The shaft of a wrist servo motor, 10,000 a year, carries 3.8 N m at up to 5,000 rpm from the rotor core to a pinion whose teeth add 440 N round, 170 N inward and 160 N along the shaft, 39 mm in front of the motor's mounting face. From that face, plus being forward, it takes a pressed pinion stem (11.035 h6, 24 mm long, but 0.3 mm thinner between +2.5 and -8.5, so that it doesn't swell the bearing's seat) from +11 mm, the lip of a 15 mm oil seal between +2.7 and +9.7, a 15 x 9 mm bearing from +0.4 to -8.6 held both ways, and the core with its end rings, bore 15 mm, from -14.6 to -58.4. Behind follow a keyed 10 H7 brake hub from -60.8 to -71.8 (key 3 x 3 x 10), a 12 mm hole in the brake, an 8 x 7 mm bearing from -96.5, and an 8 mm resolver rotor that ends at -120.5, must keep its angle and is clamped by an M4 screw.

The pinion's stem leaves a wall of only 2 mm round it. At the tightest fit, 0.035 mm, that wall is stretched with over 500 MPa, so the shaft is turned from quenched and tempered 42CrMo4. The seal land is hardened and the seats are ground.

An 18 mm shoulder divides the shaft. Behind it the diameters only fall: 15.04 for the core, 13, 10.025 for the hub, 9.9 through the brake and 8.006 for the bearing. So core, hub and rear bearing all go on from the rear. In front, the seal land is 14.97 mm, and the bearing passes it without scoring it.

A circlip groove, 14.3 mm across, holds the front bearing against the shoulder. There the shaft bends with about 100 MPa, even without help from the stem.

A flat at the rear end sets the resolver's angle. The shaft stops 0.5 mm short of the resolver's rotor, so that the M4 screw clamps the rotor and not the shaft.

CAD program (OpenSCAD, mm):

```openscad
// Shaft.

$fn = 96;
eps = 0.01;

SLIP = 0.03;  // small seats that slide together
CENTRING = 0.01;  // h6 and h7 pilots, which centre the pinion in the wrist and the resolver on the shaft
HUB_GRIP = 0.025;
CORE_GRIP = 0.04;  // over a knurl
BEARING_GRIP = 0.006;  // k5 seats
LEAD_IN = 0.5;
EDGE = 0.3;
FLANGE_T = 6;
SEAL_D = 15;
SEAL_LAND_D = SEAL_D - SLIP;  // the bearing passes without scoring it
SEAL_NOSE_D = 13;
SEAL_RAMP = 2;
FRONT_BEARING = [15, 32, 9, 20.4];  // 6002: bore, outside, width, inner ring
HUB_BACK = -8.5;  // rear face of the front flange, in which the front bearing sits
BEARING_NIP = 0.1;  // the bearing stands proud by its width tolerance, so that the retainer presses it
M4_CORE = 3.3;
HOUSING_L = 61;
STACK_DEPTH = 11.6;  // from the stator housing's front face, FLANGE_T behind the mounting face, to the stator's shoulder
REAR_L = 41;
YOKE_SEAT_DEPTH = 29;
REAR_BEARING = [8, 22, 7, 12.5];  // 608: bore, outside, width, inner ring
REAR_SEAT_DEPTH = 38;
SHIM_T = 0.3;
WAVE_H = 1.2;
SHEET = 0.35;
SHEETS = 108;
STACK = SHEET * SHEETS;
CORE_BORE = 15;
BALANCE_T = 3;
YOKE_L = 19.5;
BRAKE_GAP = 0.15;
ARMATURE_T = 3.8;
HUB_L = 11;
HUB_BORE = 10;
HUB_CLEAR = 0.8;
KEY_W = 3;
KEY_L = 10;
KEY_IN_SHAFT = 1.8;
CAN_FOOT = 2.3;
CAN_PROUD = 0.3;
KIT_SINK = 1;  // the resolver stands back from the foot: room for the shaft's tolerances and growth
SLEEVE_END = 13.5;
NECK_D = 11;
NOSE_END = 11;
SHANK_L = 24;
SHANK_DRILL = 9;
SHANK_DRILL_DEPTH = 25;
SHOULDER_D = 18;
WAIST_D = 13;
WAIST_RELIEF = 0.1;
CLIP_GROOVE_D = 14.3;
CLIP_GROOVE_W = 1.1;
CLIP_MARGIN = 1.2;
// M4 in the rear end: depths, and the centre's cone
END_THREAD = 8;
END_DRILL = 10;
END_CENTRE_D = 5;
END_DRAW = 0.5;  // the shaft ends short of the resolver's rotor, so that the screw's flange clamps this
// clocks the resolver's rotor: from the axis, and from the transformer's face
FLAT_AT = 3.4;
FLAT_FROM = 8;
JOINT = -FLANGE_T - HOUSING_L;
BACK = JOINT - REAR_L;
STACK_FRONT = -FLANGE_T - STACK_DEPTH;
STACK_BACK = STACK_FRONT - STACK;
BEARING_BACK = HUB_BACK - BEARING_NIP;
BEARING_FRONT = BEARING_BACK + FRONT_BEARING[2];
YOKE_BACK = JOINT - YOKE_SEAT_DEPTH;
YOKE_FACE = YOKE_BACK + YOKE_L;
DISC_BACK = YOKE_FACE + BRAKE_GAP + ARMATURE_T;
BRAKE_HUB_BACK = DISC_BACK + HUB_CLEAR;
KEY_AT = BRAKE_HUB_BACK + HUB_L / 2;
REAR_BEARING_BACK = JOINT - REAR_SEAT_DEPTH + SHIM_T + WAVE_H;
CAN_RECESS = CAN_FOOT - CAN_PROUD;  // the foot stands proud, so that the clamps bear on it
CAN_AT = BACK + CAN_RECESS;
KIT_AT = CAN_AT - KIT_SINK;
END_SCREW_AT = KIT_AT - SLEEVE_END;
FLAT_START = KIT_AT - FLAT_FROM;
SHAFT_END = END_SCREW_AT + END_DRAW;


// Revolved about z: corners are [diameter, z].
module revolved(corners) {
    rotate_extrude()
        polygon([for (c = corners) [c[0] / 2, c[1]]]);
}


// A blind tapped or reamed hole down from z = 0, with the drill's point.
module tapped_hole(size, core, thread, drilled) {
    revolved([
        [0, eps], [size, eps], [size, -thread], [core, -thread],
        [core, -drilled], [0, -drilled - core / 2 / tan(70)],
    ]);
}


// The key's slot, lengthwise along z and cut outwards along x.
module keyway() {
    translate([HUB_BORE / 2 - KEY_IN_SHAFT, 0, KEY_AT])
        rotate([90, 0, 90])
            linear_extrude(HUB_BORE)
                hull()
                    for (side = [-1, 1])
                        translate([0, side * (KEY_L - KEY_W) / 2])
                            circle(d = KEY_W);
}


front = FRONT_BEARING[0] + BEARING_GRIP;
rear = REAR_BEARING[0] + BEARING_GRIP;
clip = BEARING_FRONT + CLIP_GROOVE_W;
core = CORE_BORE + CORE_GRIP;
hub = HUB_BORE + HUB_GRIP;
waist = HUB_BORE - WAIST_RELIEF;
sleeve = REAR_BEARING[0] - CENTRING;
shoulder = REAR_BEARING_BACK + REAR_BEARING[2];
core_end = STACK_BACK - BALANCE_T - LEAD_IN;

// [diameter, z] from the nose to the rear end; z = 0 lies level with the mounting face.
outside = [
    // seal land
    [SEAL_NOSE_D, NOSE_END], [SEAL_LAND_D, NOSE_END - SEAL_RAMP], [SEAL_LAND_D, clip + CLIP_MARGIN + LEAD_IN],
    // clip land
    [front, clip + CLIP_MARGIN], [front, clip],
    // clip groove
    [CLIP_GROOVE_D, clip], [CLIP_GROOVE_D, BEARING_FRONT],
    // front seat
    [front, BEARING_FRONT], [front, BEARING_BACK],
    // shoulder
    [SHOULDER_D, BEARING_BACK], [SHOULDER_D, STACK_FRONT + BALANCE_T],
    // core seat
    [core, STACK_FRONT + BALANCE_T], [core, core_end], [core - 2 * EDGE, core_end - 2 * LEAD_IN],
    // waist
    [WAIST_D, core_end - 2 * LEAD_IN], [WAIST_D, BRAKE_HUB_BACK + HUB_L],
    // hub seat
    [hub, BRAKE_HUB_BACK + HUB_L], [hub, BRAKE_HUB_BACK],
    // brake passage
    [waist, BRAKE_HUB_BACK - LEAD_IN], [waist, shoulder],
    // rear seat
    [rear, shoulder], [rear, REAR_BEARING_BACK],
    // extension
    [sleeve, REAR_BEARING_BACK - LEAD_IN], [sleeve, SHAFT_END + EDGE], [sleeve - 2 * EDGE, SHAFT_END],
];

seat = NOSE_END - SHANK_L;  // the pinion bottoms on the seat
drilled = NOSE_END - SHANK_DRILL_DEPTH;

// The rear centre, then the pinion's bore up to the nose.
inside = [
    [END_CENTRE_D, SHAFT_END], [0, SHAFT_END + END_CENTRE_D / 2 / tan(30)],
    [0, drilled - SHANK_DRILL / 2 / tan(70)], [SHANK_DRILL, drilled], [SHANK_DRILL, seat],
    [NECK_D, seat], [NECK_D, NOSE_END - EDGE], [NECK_D + 2 * EDGE, NOSE_END],
];

difference() {
    revolved(concat(outside, inside));

    translate([0, 0, SHAFT_END])
        rotate([180, 0, 0])
            tapped_hole(4, M4_CORE, END_THREAD, END_DRILL);

    keyway();

    translate([FLAT_AT, -SHOULDER_D / 2, SHAFT_END - eps])
        cube([SHOULDER_D, SHOULDER_D, FLAT_START - SHAFT_END + eps]);
}
```
